- Keeps dust and adhesive drips out of the top slot of a slide with 100 mm stroke, while the carriage passes under it.
- Datum: the far block's inner face and the slot's centre line. The drive block's face is at 187 mm.
- The slot is 14 mm wide. Along each edge lies a magnet 2 mm wide, flush with the covers.
- Rollers on the table lift the strip 6.6 mm at 10 mm either side of the table's middle, and hold it down again at 30 mm.
- Far end: clamped by screws 5.5 mm beyond the datum.
- Drive end: held under a block by two M2.5 screws, 3.9 mm beyond the drive block's face at ±3.75. Its recess is 18.5 mm wide and 8 mm deep, with 2 mm corner radii.
- Two shifts a day, so the strip bends at every stroke.
- 10 a year.

The magnets must hold the strip and the rollers must bend it millions of times. That calls for a magnetic spring steel, very thin. I use hard 301 stainless, 0.05 mm thick. A rise of 6.6 mm in a run of 20 mm leaves room for bends of 12 mm radius, so the stress is 200,000 × 0.05 / 24 = 417 MPa. At 0.1 mm it would be 833 MPa. Fatigue life is still to be tested.

The width is 18 mm: the 14 mm slot plus the full width of both magnets. The strip runs from 10 mm beyond the far block's face to 7.5 mm beyond the drive block's. With the extra length of the two ramps, the flat blank is about 207 mm long.

Laser cutting gives the outline and two 2.9 mm holes without a die. The corners at the drive end are cut off by 1 mm to clear the recess's radii. The far end has no holes, so it can be clamped wherever the strip comes to rest.

CAD program (CadQuery, mm):

```python
"""Y seal strip."""

import math
import cadquery as cq

CLEARANCE = {2.5: 2.9, 3: 3.4, 4: 4.5}
WIDTH, TABLE, SHIFT, STRIP = 54, 70, 2, 18  # shift: the table lies so far off the carriage's foot, toward the far end
STROKE, AT = 100, 63  # at: from the far end of the stroke
DEAD = 87  # free length between the end blocks, less the stroke
ROOF = 37
COVER_PLAY = 0.4
STRIP_T, STRIP_R, STRIP_END_W, STRIP_FAR, STRIP_DRIVE = 0.05, 12, 18, 10, 7.5  # thickness and path in the table
STRIP_NIP = 1  # its corners are cut off, clear of the round corners of the keeper's recess
ROLLER_D = 6
LIFT_X, HOLD_INSET = 10, 5  # the strip's climb is long enough to keep it under its fatigue limit
LIFT_PLAY = 0.6  # a lifting roller runs clear of the covers and their magnets
LIFT_Z = ROOF + LIFT_PLAY + ROLLER_D / 2
KEEPER_L = 7.8
KEEPER_SCREW_Y = 3.75

free = STROKE + DEAD
table_at = DEAD / 2 + AT - SHIFT
hold_x = TABLE / 2 - HOLD_INSET


def both(x, y):
    return [(x, -y), (x, y)]


def strip_ramp():
    """From a holding roller to a lifting roller the strip makes two arcs and a straight: its run, rise, straight and angle."""
    run, rise = hold_x - LIFT_X, LIFT_Z + ROLLER_D / 2 - ROOF
    straight = math.sqrt(run**2 + rise**2 - 4 * STRIP_R * rise)
    return run, rise, straight, math.atan2(rise - 2 * STRIP_R, run) + math.atan2(2 * STRIP_R, straight)


def strip_plan(length):
    """The strip from above, between the end blocks over that length, with a tongue for each clamp."""
    end, half, ease = STRIP_END_W / 2, STRIP / 2, COVER_PLAY
    side = [(-STRIP_FAR, end), (length + STRIP_DRIVE - STRIP_NIP, end), (length + STRIP_DRIVE, end - STRIP_NIP)]
    if half > end:
        side[1:1] = [(ease, end), (ease, half), (length - ease, half), (length - ease, end)]
    return [(x, -y) for x, y in side] + side[::-1]


run, rise, straight, angle = strip_ramp()
middle, level = table_at, STRIP_T / 2


def line(offset):
    """One face of the strip: flat, up the ramp, over the carriage, down, and flat again."""
    low = lambda a: (-LIFT_X - run + (STRIP_R - offset) * math.sin(a), level + STRIP_R - (STRIP_R - offset) * math.cos(a))
    high = lambda a: (-LIFT_X - (STRIP_R + offset) * math.sin(a), level + rise - STRIP_R + (STRIP_R + offset) * math.cos(a))
    up = [low(0), low(angle / 2), low(angle), high(angle), high(angle / 2), high(0)]
    return [(-STRIP_FAR, level + offset), *[(middle + x, z) for x, z in up], *[(middle - x, z) for x, z in up[::-1]], (free + STRIP_DRIVE, level + offset)]


under, over = line(-STRIP_T / 2), line(STRIP_T / 2)
profile = cq.Workplane("XZ").moveTo(*over[0])
for points in (under, over[::-1]):
    profile = profile.lineTo(*points[0])
    for k in range(1, 12, 3):
        profile = profile.lineTo(*points[k]).threePointArc(points[k + 1], points[k + 2])
    profile = profile.lineTo(*points[-1])
strip = profile.close().extrude(WIDTH / 2, both=True)

plan = (
    cq.Workplane("XY")
    .workplane(offset=-1)
    .polyline(strip_plan(free))
    .close()
    .pushPoints(both(free + KEEPER_L / 2, KEEPER_SCREW_Y))
    .circle(CLEARANCE[2.5] / 2)
    .extrude(rise + 2)
)

result = strip.intersect(plan)
```
